At the end of each drone arm, one piece must carry the motor and house its speed controller. Positions run outward from the rotor's axis. The 25 mm arm tube ends at -37 mm and has a 2.6 mm locating slot on top at -55 mm; it must come off for repair. The motor's foot has a 22 mm spigot 2 mm high and four M4 threads, 6 mm deep, on a 30 mm circle at 45 degrees to the arm. Its shaft ends 4.5 mm below the foot, with a 12 mm clip. Three phase leads go up at 25 mm, and 9 mm air holes at 27 mm radius on both sides must stay open. The controller measures 66 x 31 x 15 mm, with its corners rounded to 3 mm, and stands on a 2 mm foot; its supply and signal leads, with a 15.6 x 8.2 mm plug, run inboard through the tube. A flat cover closes the piece from below on four M3 screws, 68 x 34 mm apart and centred at 1.5 mm. Lift is 120 N and torque 3.7 N m, in spray; 1,800 are made yearly.

Motor, controller and tube meet here, so one block milled from 6061 replaces a bracket and a separate box. The box is 76 x 41 mm and 30 mm high; at that width it leaves the motor's air holes almost wholly open.

The room inside, 70 x 34 x 25 mm, takes the controller and leaves height above it for leads. Its 8.5 mm corner radii leave metal for the cover's M3 threads. The 5 mm roof has a 22 mm seat for the spigot, a 16.5 mm hole that clears shaft and clip, four holes for screws from below, and a 9 mm hole for the phase leads.

Inboard, a 36 mm sleeve grips the tube by a slit and two M3 screws, so the motor can be levelled before they are tightened. Lift bends the sleeve's mouth with only 120 N x 73 mm = 8.8 N m. An M2.5 screw from above finds the tube's slot.

The part in CadQuery (millimetres):

```python
"""Motor mount."""

import math
import cadquery as cq

CLEAR = {3: 3.4, 4: 4.5}  # clearance holes
PITCH = {2.5: 0.45, 3: 0.5, 4: 0.7, 5: 0.8, 6: 1, 8: 1, 10: 1}  # M8 and M10 are the fine threads
LEAD_IN, FINE_LEAD, CUTTER_R = 0.5, 0.3, 4.2  # inside corners are round, for an 8 mm cutter
TUBE_D = 25
CLAMP_GAP = 0.1
SLEEVE, SLEEVE_R, SLEEVE_L, WAY_D = 30, 12, 36, 20.5
HEAD_L = 14
KNUCKLE_L = HEAD_L + SLEEVE_L
PEG_D, PEG_IN = 2.5, 18  # locating screws, and their distance from the bore's floor
EAR_Y, EAR_T = 25, 19.8
CLAMP_Y, CLAMP_IN, SLIT, SAW_D, SAW_Y, SAW_IN = 20.5, (6, 19), 1.5, 40, 31, 17
POD_X, POD_W, POD_R = (-37, 39), 41, 4
ROOM_X, ROOM_W, ROOM_R, ROOM_TOP = (-33.5, 36.5), 34, 8.5, 10
COVER_SCREWS = [(x, y) for x in (-32.5, 35.5) for y in (-17, 17)]
PHASE_X, PHASE_D, COVER_TAP = 25, 9, 8
SPIGOT_D = 22
SPIGOT_H = 2
LIP_D = 16.5
MOTOR_PCD, SEAT_DEPTH = 30, SPIGOT_H + 0.1


def drill_point(d):
    return d / 2 * math.tan(math.radians(20))


def core_depth(d, depth):
    return depth + 2 * PITCH[d]


def tapped(d, depth):
    """The room of a blind tapped hole, with the core hole under its thread."""
    core, deep = d - PITCH[d], core_depth(d, depth)
    return (
        cq.Workplane("XZ")
        .polyline([(0, 0), (d / 2, 0), (d / 2, depth), (core / 2, depth), (core / 2, deep), (0, deep + drill_point(core))])
        .close()
        .revolve(360, (0, 0, 0), (0, 1, 0))
    )


POD_MOUTH = POD_X[0] - SLEEVE_L

pod = (
    cq.Workplane("XY", origin=(sum(POD_X) / 2, 0, 0))
    .box(POD_X[1] - POD_X[0], POD_W, SLEEVE)
    .edges("|Z and >X")
    .fillet(POD_R)
)

# The tube's sleeve, with the clamp's ear on its side
ear = cq.Workplane("YZ", origin=(POD_MOUTH, 0, 0)).center(-EAR_Y / 2, 0).rect(EAR_Y, EAR_T).extrude(SLEEVE_L)
sleeve = (
    cq.Workplane("YZ", origin=(POD_MOUTH, 0, 0))
    .rect(SLEEVE, SLEEVE)
    .extrude(SLEEVE_L)
    .edges("|X")
    .fillet(SLEEVE_R)
    .union(ear)
    .edges()
    .filter(lambda e: abs(abs(e.Center().z) - EAR_T / 2) < 0.01 and abs(e.Center().y) < SLEEVE / 2)
    .fillet(CUTTER_R)
)

# The clamp's ear runs out onto the box.
bend = CUTTER_R * (1 - math.sqrt(0.5))
ear_run_out = (
    cq.Workplane("XY", origin=(POD_X[0], -POD_W / 2, 0))
    .moveTo(0, 0)
    .lineTo(CUTTER_R, 0)
    .threePointArc((bend, -bend), (0, -CUTTER_R))
    .close()
    .extrude(EAR_T / 2, both=True)
)

room = (
    cq.Workplane("XY", origin=(sum(ROOM_X) / 2, 0, ROOM_TOP))
    .rect(ROOM_X[1] - ROOM_X[0], ROOM_W)
    .extrude(-SLEEVE)
    .edges("|Z")
    .fillet(ROOM_R)
)

mount = pod.union(sleeve).union(ear_run_out).cut(room)

# The bore, slit, screw holes and locating hole of the clamp
tube_r, way_r = (TUBE_D + CLAMP_GAP) / 2, WAY_D / 2
tube_bore = (
    cq.Workplane("XY", origin=(POD_MOUTH, 0, 0))
    .polyline([(0, 0), (0, tube_r + LEAD_IN), (LEAD_IN, tube_r), (SLEEVE_L, tube_r), (SLEEVE_L, way_r), (KNUCKLE_L, way_r), (KNUCKLE_L, 0)])
    .close()
    .revolve(360, (0, 0, 0), (1, 0, 0))
)
slit = (
    cq.Workplane("XY", origin=(POD_MOUTH, -SAW_Y, 0))
    .slot2D(2 * SAW_IN + SAW_D, SAW_D)
    .extrude(SLIT / 2, both=True)
)
screws = [(POD_MOUTH + x, -CLAMP_Y) for x in CLAMP_IN]
mount = (
    mount.cut(tube_bore)
    .cut(slit)
    .cut(cq.Workplane("XY").pushPoints(screws).circle(CLEAR[3] / 2).extrude(SLEEVE))
    .cut(cq.Workplane("XY").pushPoints(screws).circle(3 / 2).extrude(-SLEEVE))
    .cut(cq.Workplane("XY").pushPoints([(POD_MOUTH + SLEEVE_L - PEG_IN, 0)]).circle(PEG_D / 2).extrude(SLEEVE))
)

# The motor's seat, its screws and the hole for the phase wires
top = SLEEVE / 2
spigot_r, lip_r = SPIGOT_D / 2, LIP_D / 2
seat = (
    cq.Workplane("XZ", origin=(0, 0, top))
    .polyline([(0, 0), (spigot_r + FINE_LEAD, 0), (spigot_r, -FINE_LEAD), (spigot_r, -SEAT_DEPTH), (lip_r, -SEAT_DEPTH), (lip_r, -top), (0, -top)])
    .close()
    .revolve(360, (0, 0, 0), (0, 1, 0))
)
mount = (
    mount.cut(seat)
    .cut(cq.Workplane("XY").pushPoints([(PHASE_X, 0)]).circle(PHASE_D / 2).extrude(top))
    .cut(cq.Workplane("XY").polarArray(MOTOR_PCD / 2, 45, 360, 4).circle(CLEAR[4] / 2).extrude(top))
)

cover_tap = tapped(3, COVER_TAP).val()
cover_taps = (
    cq.Workplane("XY", origin=(0, 0, -top))
    .pushPoints(COVER_SCREWS)
    .eachpoint(lambda loc: cover_tap.moved(loc))
)

result = mount.cut(cover_taps)
```
